A turning plate ends its swing by pushing this block along a straight slot onto one of two fixed screws. Heights are from the slot's floor; sideways positions from the line on which the plate strikes, 22.55 mm from the plate's axis.
- Slot: 35 mm long with corners of 1.6 mm radius, from 3.1 mm on the axis side to 5.1 mm on the outer side.
- A fixed guide, 22 mm long and midway along the slot, covers the outer side from 3.1 mm outwards, its underside at 2.35 mm and its lower edge beside the block chamfered 0.6 mm. It may be used to hold the block down.
- Screws: M4, one from each end of the slot, 0.95 mm towards the axis and 2.2 mm up.
- Plate: underside at 5.25 mm, with a recess up to 8.35 mm whose ends do the striking. They pick the block up as much as 34 degrees off square, and are within 11.5 when it reaches a screw.
- Blow: 2.2 kN each way, every stroke, in grease.
- 1,500 actuators a year, one in each.

The plate strikes high and the screw resists low, 4.3 mm apart, so each blow tips the block with 9.5 N m. I answer with length and a ledge: the base is 16 mm long, and a ledge 2 mm wide and 2.3 mm thick runs under the guide with 0.05 mm of play.

Only a head 8.7 mm long rises into the plate's recess. The base stops at 4.7 mm, which clears the plate by 0.55 mm. At the head's root the blow bends with 2200 x 1.8 mm, about 51 MPa.

The struck ends are crowned to 12 mm radius, so a face up to 11.5 degrees off square still strikes away from the edges. Contact over 2.55 mm gives about 1,620 MPa, hence O1, hardened and ground where it runs. The ends that meet the screws are flat.

Outline, ledge and crowns are milled in one set-up, with 0.5 mm radii in the inside corners.

CAD program (OpenSCAD, mm):

```openscad
// Puck. z = 0 lies on the slot's floor, under the head. The screws meet its flat ends, the plate the crowned ends of its head.

$fn = 96;

PUCK_L = 16;
PUCK_W = 6.1;
PUCK_H = 7.8;
PUCK_CORNER = 1;
PUCK_R = 0.5;
// the head's length, the radius of its struck faces, and the height at which they start
PUCK_HEAD = 8.7;
PUCK_CROWN = 12;
PUCK_STEP = 4.7;
LEDGE_W = 2;
LEDGE_T = 2.3;
SIDES = [1, -1];  // the head's two ends, along x

module chamfered_rectangle(l, w, c) {
    hull() {
        square([l - 2 * c, w], center = true);
        square([l, w - 2 * c], center = true);
    }
}

module rounded_rectangle(l, w, r) {
    offset(r = r)
        translate([r, r])
            square([l - 2 * r, w - 2 * r]);
}

difference() {
    translate([0, -LEDGE_W / 2, 0])
        linear_extrude(height = PUCK_H)
            chamfered_rectangle(PUCK_L, PUCK_W + LEDGE_W, PUCK_CORNER);

    rotate([90, 0, 90])
        linear_extrude(height = 2 * PUCK_L, center = true)
            translate([-PUCK_W / 2 - PUCK_W, LEDGE_T])
                rounded_rectangle(PUCK_W, PUCK_H, PUCK_R);

    for (end = SIDES)
        translate([end * (PUCK_HEAD / 2 - PUCK_CROWN), 0, 0])
            rotate_extrude($fn = 360)
                translate([PUCK_CROWN, PUCK_STEP])
                    rounded_rectangle(PUCK_L, PUCK_H, PUCK_R, $fn = 96);
}
```
